- One of two jaws in parallel-action punch pliers; pushes a sliding punch and carries an eyelet anvil.
- Datum: axis of the 4.94 mm rivet on which the jaw turns. "Ahead" is toward the nose, "inward" toward the other jaw.
- A 3.94 mm pin guides the tail, running 31.9 mm (open) to 38.4 mm (shut) behind the datum, on a line through it parallel to the working face. The jaw stops it when open.
- Working face: flat, 6.5 mm inward. The punch's head bears on it 9.5 mm ahead; the anvil stands 27.5 mm ahead, in a 5 mm hole 8 mm deep.
- A storage loop bears on the back 13 mm ahead, 8 mm outward.
- Shut, a 5.88 mm pivot shank lies 19.2 mm behind and 12.2 mm inward.
- Handle cheeks: 10.4 mm apart. With the tool open, the front edge of the web that joins them lies about 24 mm behind the datum and 9.5 mm outward.
- Worst load: 1,550 N outward at the anvil.
- Damp sheds; bright finish; low cost; 100,000 a year.

The face, slot, holes and curved back would cost too much to machine from steel, and the volume pays for a die, so this is a ZA-8 zinc die casting, chrome plated. It is 10 mm thick, which leaves 0.2 mm beside each cheek.

Ahead of the rivet the jaw is 14.5 mm deep. At the rear end of the front pocket, 1,550 N at 21.5 mm gives about 100 MPa, against a proof stress of 290. Rounded corners keep the local peaks down, but those need a test.

The tail's slot is 10.9 x 4.1 mm. Its front end stops the pin when the tool is open, and 0.5 mm stays spare behind the pin when shut. The flanks are shaved square, because draft would tilt the contact. Behind the face the inner edge steps inward, yet clears the pivot shank by about 0.35 mm.

The casting parts in its middle plane, with 1.5 degrees of draft. The working face and the rivet's hole are drawn without any: like the slot's flanks, they are finished square after casting. Two pockets, 7 mm deep, save zinc near the neutral line and leave a 3 mm floor.

The part in CadQuery (millimetres):

```python
"""Punch jaw.

The origin is the pliers' main pivot with the dies 0.6 mm apart, not the brief's datum: the rivet's axis is at x = -19, y = 12.5.
x runs toward the tail, y outward, and z = 0 is the middle plane.
"""

import math
import cadquery as cq

LINK_X, LINK_Y = 19, 12.5
LINK = math.hypot(LINK_X, LINK_Y)
DIE_GAP = 0.6  # between the anvil and the die opposite, with the storage loop on
STROKE = 8
SHUT_ANGLE = math.degrees(math.asin((LINK_Y - DIE_GAP / 2) / LINK))
OPEN_ANGLE = math.degrees(math.asin((LINK_Y - DIE_GAP / 2 + STROKE / 2) / LINK))
PLAY = 0.2
PIN_PLAY = 0.06
JAW_RIVET = (5, 4, 8.2, 1.5)
SLIDE_PIN = (4, 3, 5.2, 1.2)
JAW_HALF, DRAFT, CAST_R, EDGE_R = 5, 1.5, 0.6, 0.3
NOSE_X, NOSE_BULGE, FACE_Y, BACK_Y = -55, 3, 6, 20.5
WAIST_Y, WAIST_X, WAIST_R = 3.6, (-23.5, -20), 2
NECK_R = 15
PUNCH_NECK = (10, 34, 4)
TAIL = [(18.5, WAIST_Y, 10), (25.5, 9.2, 2), (25.5, 18.5, 3), (10, 20, 10)]
SLOT_PLAY, SLOT_SPARE = 0.16, 0.5  # all at the inner flank, as spring and work hold the pin on the outer one; behind the pin when shut
PIN_D = SLIDE_PIN[0] - PIN_PLAY
PIN_OPEN, PIN_SHUT = (2 * LINK * math.cos(math.radians(angle)) - LINK_X for angle in (OPEN_ANGLE, SHUT_ANGLE))
SLOT_L, SLOT_W = PIN_SHUT - PIN_OPEN + PIN_D + SLOT_SPARE, PIN_D + SLOT_PLAY
SLOT_AT = (PIN_OPEN + (SLOT_L - PIN_D) / 2, LINK_Y - SLOT_PLAY / 2)  # its front end stops the opening
HEEL = [(3, 27.8, CAST_R), (-9, BACK_Y, 20)]
DIE_X = -46.5
POCKET_DEPTH, POCKET_DRAFT, POCKET_R = 7, 2.5, 1.5
PUNCH_POCKETS = ([(-42, 10), (-25, 10), (-25, 16.5), (-42, 16.5)],
                 [(-13, 7), (6.5, 7), (6.5, 14), (-3, 16.5), (-13, 16)])
SHANK_D = 5
SHANK_L = 7
SHANK_R = 0.5
SHANK_SEAT, SHANK_MOUTH = SHANK_L + 1, SHANK_D + 2 * SHANK_R + PLAY
POINT = 0.3  # height of a drill's point, times its diameter


def rounded(points, corners):
    """A polygon with some of its corners, given as (x, y, radius), rounded."""
    sketch = cq.Sketch().polygon(points + points[:1])
    for x, y, radius in corners:
        sketch = sketch.reset().vertices(cq.selectors.NearestToPointSelector((x, y, 0))).fillet(radius)
    return sketch.reset()


def jaw_face():
    """The room in front of a jaw's flat inner face."""
    points = [(NOSE_X - 2, -20), (WAIST_X[1], -20), (WAIST_X[1], WAIST_Y), (WAIST_X[0], FACE_Y), (NOSE_X - 2, FACE_Y)]
    outline = rounded(points, [(WAIST_X[0], FACE_Y, WAIST_R)])
    return cq.Workplane("XY").placeSketch(outline).extrude(JAW_HALF + 1, both=True)


def pocket(corners):
    outline = rounded(corners, [(x, y, POCKET_R) for x, y in corners])
    return (
        cq.Workplane("XY", origin=(0, 0, JAW_HALF))
        .placeSketch(outline)
        .extrude(-POCKET_DEPTH, taper=POCKET_DRAFT)
        .faces("<Z")
        .edges()
        .fillet(CAST_R)
    )


def punch_jaw_body():
    """Drafted block, arched nose, hollow neck and pockets."""
    (*neck_at, fall), crease = PUNCH_NECK, NOSE_X + NOSE_BULGE
    points = [corner[:2] for corner in TAIL + HEEL] + [(NOSE_X - 1, BACK_Y), (NOSE_X - 1, WAIST_Y)]
    block = (
        cq.Workplane("XY")
        .placeSketch(rounded(points, TAIL + HEEL))
        .extrude(JAW_HALF, taper=DRAFT)
        .mirror("XY", union=True)
    )
    arch = (
        cq.Workplane("XZ")
        .moveTo(crease, JAW_HALF)
        .threePointArc((NOSE_X, 0), (crease, -JAW_HALF))
        .lineTo(50, -JAW_HALF)
        .lineTo(50, JAW_HALF)
        .close()
        .extrude(50, both=True)
    )
    z = JAW_HALF + PLAY
    hollow = (
        cq.Workplane("XZ", origin=(*neck_at, 0))
        .moveTo(NECK_R + fall, z)
        .threePointArc((NECK_R, 0), (NECK_R + fall, -z))
        .lineTo(0, -z)
        .lineTo(0, z)
        .close()
        .revolve(360, (0, 0, 0), (0, 1, 0))
    )
    body = block.intersect(arch).cut(jaw_face()).cut(hollow)

    nose = body.edges().filter(lambda e: e.Center().x < crease - 0.1 and e.BoundingBox().ylen < 1)
    sides = body.faces("|Z").edges().filter(lambda e: e.Center().x > crease + 0.1)
    body = body.newObject(nose.vals() + sides.vals()).fillet(EDGE_R)
    for corners in PUNCH_POCKETS:
        body = body.cut(pocket(corners))
    return body


def jaw_holes():
    """The anvil's seat with its drill point, the rivet's hole, and the slot, whose flanks are shaved square."""
    seat = (
        cq.Workplane("XY", origin=(DIE_X, FACE_Y, 0))
        .polyline([
            (0, 0),
            (SHANK_MOUTH / 2, 0),
            (SHANK_D / 2, (SHANK_MOUTH - SHANK_D) / 2),
            (SHANK_D / 2, SHANK_SEAT),
            (0, SHANK_SEAT + POINT * SHANK_D),
        ])
        .close()
        .revolve(360, (0, 0, 0), (0, 1, 0))
    )
    rivet = cq.Workplane("XY").center(-LINK_X, LINK_Y).circle(JAW_RIVET[0] / 2).extrude(JAW_HALF, both=True)
    slot = cq.Workplane("XY").center(*SLOT_AT).slot2D(SLOT_L, SLOT_W).extrude(JAW_HALF, both=True)
    return seat.union(rivet).union(slot)


result = punch_jaw_body().cut(jaw_holes())
```
